Design the lower rear cross member of a loader bucket's frame. It brings the digging force from the two sides to the hitch plates in the middle. Datum: X from the bucket's centreline, Y forward from the frame's rear face, Z up from the ground.

1. Spans between two uprights whose inner faces are at X ±873.8; they are 76.2 mm deep, from Y = 0.
2. Backs the hitch plates, flat on Y = 0 from X 228 to 571.5 each side, including the line at Z 135 to 146 where the latch pins act.
3. Carries four posts on its top, at X 228 to 291.5 and 571.5 to 647.7 each side.
4. Each side frame, centred at X ±912, loads it with 17 kN rearward and 6 kN downward together. The loader supports it out to X ±571.5.
5. Stays within Z 80 to 220 and behind Y = 85, to clear a shaking bucket.
6. Outdoors; both ends get closed off in assembly.

Quantity: 400 a year.

Each end is a cantilever of 912 - 571.5 = 340 mm, bent both ways at once. A rectangular tube suits that and gives flat faces for the plates behind and the posts above.

I take stock 76.2 x 101.6 mm tube in S355 with the deeper side upright and a 6.35 mm wall. The rearward load gives 17,000 x 340 / 46,900 = 123 MPa and the downward load 6,000 x 340 / 55,600 = 37 MPa, so 160 MPa at the worst corner. A 4.76 mm wall would see about 200 MPa. That is still below yield, but the welded joints here see every dig, so I keep the thicker wall.

The tube is sawn square to 1,747.6 mm. Welding closes both ends, so a 6 mm hole, 40 mm from one end, lets hot air out. It is in the underside, where it also drains. Paint follows welding.

CAD program (OpenSCAD, mm):

```openscad
// Lower beam. Here z runs along the brief's X, x forward and y up; the origin is at the brief's X -873.8, Y 38.1, Z 146.2.

$fn = 96;

T6 = 6.35;
SIDE = 950;
TUBE = 76.2;
DEEP_TUBE = 101.6;
TUBE_R = 8;
BEAM_WALL = T6;
VENT_D = 6;
VENT_AT = 40;
INNER = SIDE - TUBE;
eps = 0.01;

module rounded_rect(width, depth, r) {
    offset(r = r)
        offset(delta = -r)
            square([width, depth], center = true);
}

// Box tube along Z.
module tube(width, depth, wall, length) {
    linear_extrude(height = length)
        difference() {
            rounded_rect(width, depth, TUBE_R);
            rounded_rect(width - 2 * wall, depth - 2 * wall, TUBE_R - wall);
        }
}

module vent() {
    translate([0, -DEEP_TUBE / 2 - eps, VENT_AT])
        rotate([-90, 0, 0])
            cylinder(d = VENT_D, h = 2 * BEAM_WALL + eps);
}

difference() {
    tube(TUBE, DEEP_TUBE, BEAM_WALL, 2 * INNER);
    vent();
}
```
